- Air cap for a disposable 30 ml syringe barrel. It goes on and off by hand, without tools, many times a day.
- Datum: z 0 at the barrel's open end, positive away from the barrel.
- Barrel: bore 22.3 mm, opening to 23.3 mm over the last 1.5 mm; outside 25.2 mm. Two opposite ears, z 0 to -2.5, 39 mm across, 14 mm wide, with round ends.
- A full barrel's piston reaches up to z -11.5. A plug beside the barrel, 18 mm from the axis, reaches the same height.
- Hose: polyurethane 6×4 mm, on the axis. Its nut has an M8×0.75 thread, 4 mm engaged, mouth at z 13. The nut's bore narrows from 6.7 mm at z 21 to 6.1 mm at z 22.6.
- Air up to 5.5 bar gives 0.55 MPa × 391 mm² = 215 N of thrust.
- The air passage must be at least 2 mm wide.
- 4,000 a year.

The ears allow a bayonet: two hooks swing under them and stop. Each takes about 108 N. Acetal is stiff, slides well on the ears and moulds the hooks, spigot and hose barb in one piece.

The hooks are about 3.4 mm thick below the ears, with 1.1 mm radii inside. Their pockets narrow towards the stop and take up play. Estimated stress is 32 MPa at 5.5 bar, still to be tested. Two 2.6 mm ribs stiffen the plate between hooks and boss.

A 21.9 mm spigot enters the bore for 11 mm, just short of the piston. Its 18.3 mm groove holds an O-ring of 2.5 mm cord at 20% squeeze.

The barb has a 5.4 mm crest at z 21, where the nut's taper starts. The airway narrows to 2.4 mm.

The mould parts through the ribs. Each half has a tongue for one pocket, and a slide cores the airway. The parting line crosses the seal groove, so flash there must be kept off.

The part in CadQuery (millimetres):

```python
"""Adapter."""

import math

import cadquery as cq

DRAFT = 0.6
EAR_SPAN = 39
EAR_W = 14
EAR_T = 2.5
PLATE_W, PLATE_L, PLATE_T, WEB_T = 27, 47.5, 3.4, 2.6
HOOK_H, HOOK_IN, HOOK_MOUTH, HOOK_R = 6, 13, 7.5, 1.1
SPIGOT_D, SPIGOT_L, GROOVE_D, GROOVE = 21.9, 11, 18.3, (-5.6, -8.8)
BOSS_D = 9
BOSS_H = 11
NUT_THREAD = 8
NUT_AT = 13
NUT_GRIP = 4
BARB_D, BARB_ROOT, BARB_TIP, BARB_CONE, BARB_L = 5.4, 4.6, 3.9, 4, 8  # for a 6 x 4 hose
BARB_END = NUT_AT + NUT_GRIP + BARB_L


def prism(plane, half, *corners):
    """A polygon extruded by half to each side of its plane."""
    return cq.Workplane(plane).workplane(offset=-half).polyline(corners).close().extrude(2 * half)


def turned(*corners):
    """A half section of (diameter, z) corners, revolved about Z."""
    return cq.Workplane("XZ").polyline([(d / 2, z) for d, z in corners]).close().revolve(360, (0, 0, 0), (0, 1, 0))


def hose_barb(tip, way):
    """(diameter, z) corners from its root to its tip."""
    return [(d, tip - way * back) for d, back in ((BARB_ROOT, BARB_L), (BARB_ROOT, BARB_CONE), (BARB_D, BARB_CONE), (BARB_TIP, 0))]


ADAPTER_BORE = [(0, -SPIGOT_L), (14, -SPIGOT_L), (13.6, 0), (4.4, 0), (4, BOSS_H - 1), (2.7, BOSS_H), (2.4, BARB_END), (0, BARB_END)]


def ear_pocket():
    """The room that an ear swings into from +X, up to its stop; rounded where the hook's wall meets floor and roof."""
    stop, tip, root, mouth = EAR_W / 2 + HOOK_R - 0.1, EAR_SPAN / 2 + HOOK_R - 0.2, SPIGOT_D / 2 + 0.2, PLATE_W / 2
    return (
        prism("XY", HOOK_H, (-stop, root + 0.2), (mouth, root), (mouth, tip + 0.15), (-stop, tip - 0.1))
        .edges("|Z and <X").edges(">Y").fillet(stop)
        .intersect(prism("XZ", PLATE_L, (-mouth, -EAR_T + 0.05), (mouth, -EAR_T - 0.2), (mouth, 0.3), (-mouth, 0.05)))
        .edges("not |Z")
        .filter(lambda e: e.Center().y > root + 0.3 and e.Center().x < mouth - 1)
        .fillet(HOOK_R)
    )


end, low = PLATE_L / 2, -HOOK_H


def hook_section(inset):
    """(y, z) corners of the plate and its hooks, with every side moved inward by inset."""
    outer, inner, top, bottom = end + 1 - inset, HOOK_IN + inset, PLATE_T - inset, low + inset
    return [(-outer, top), (-outer, bottom), (-inner, bottom), (-inner, inset), (inner, inset), (inner, bottom),
            (outer, bottom), (outer, top)]


pocket = ear_pocket()
web = (
    prism("YZ", WEB_T / 2, (end + 1, low), (end + 1, PLATE_T - 1), (end - 2, PLATE_T + 3), (BOSS_D / 2 - 1, BOSS_H - 0.8),
          (BOSS_D / 2 - 1, 1), (end - 1.5, 1), (end - 1.5, low))
    .edges("|X").filter(lambda e: 2 < e.Center().z < BOSS_H - 1).fillet(2)
    .edges("not |X")
    .filter(lambda e: e.Center().y > end or (e.Center().z > 2 and e.Center().y > BOSS_D))
    .fillet(0.8)
)

# oval plate, squared off at the hooks
squared = (
    prism("XY", HOOK_H, *[(side * x, side * y) for side in (1, -1)
                          for x, y in ((HOOK_MOUTH, end - 0.1), (0, end), (-HOOK_MOUTH, end - 2))])
    .edges("|Z").filter(lambda e: abs(e.Center().x) > 1).fillet(1)
)
oval = cq.Workplane("XY").workplane(offset=low).ellipse(PLATE_W / 2, end - 1).extrude(2 * HOOK_H).union(squared)

reach = PLATE_W / 2 + 1
adapter = (
    cq.Workplane("YZ")
    .polyline(hook_section(0)).close()
    .workplane(offset=reach)
    .polyline(hook_section(reach * math.tan(math.radians(DRAFT)))).close()
    .loft(ruled=True)
    .mirror("YZ", union=True)
    .intersect(oval)
)

relief = (
    cq.Workplane("XY")
    .box(end, end, -1 - low, centered=(True, True, False))
    .translate((HOOK_MOUTH + end / 2, end, low))
)
for angle in (0, 180):
    adapter = (
        adapter
        .cut(pocket.rotate((0, 0, 0), (0, 0, 1), angle))
        .cut(relief.rotate((0, 0, 0), (0, 0, 1), angle))
        .union(web.rotate((0, 0, 0), (0, 0, 1), angle))
    )

adapter = adapter.union(
    turned((0, -SPIGOT_L), (SPIGOT_D - 0.8, -SPIGOT_L), (SPIGOT_D, 0.8 - SPIGOT_L), (SPIGOT_D, GROOVE[1]), (GROOVE_D, GROOVE[1]),
           (GROOVE_D, GROOVE[0]), (SPIGOT_D, GROOVE[0]), (SPIGOT_D, 1), (BOSS_D, 1), (BOSS_D, BOSS_H - 0.6), (BOSS_D - 1.2, BOSS_H),
           (6, BOSS_H), (6, NUT_AT - 0.6), (NUT_THREAD, NUT_AT), (NUT_THREAD, NUT_AT + NUT_GRIP), *hose_barb(BARB_END, 1), (0, BARB_END))
).cut(turned(*ADAPTER_BORE))

result = adapter
```
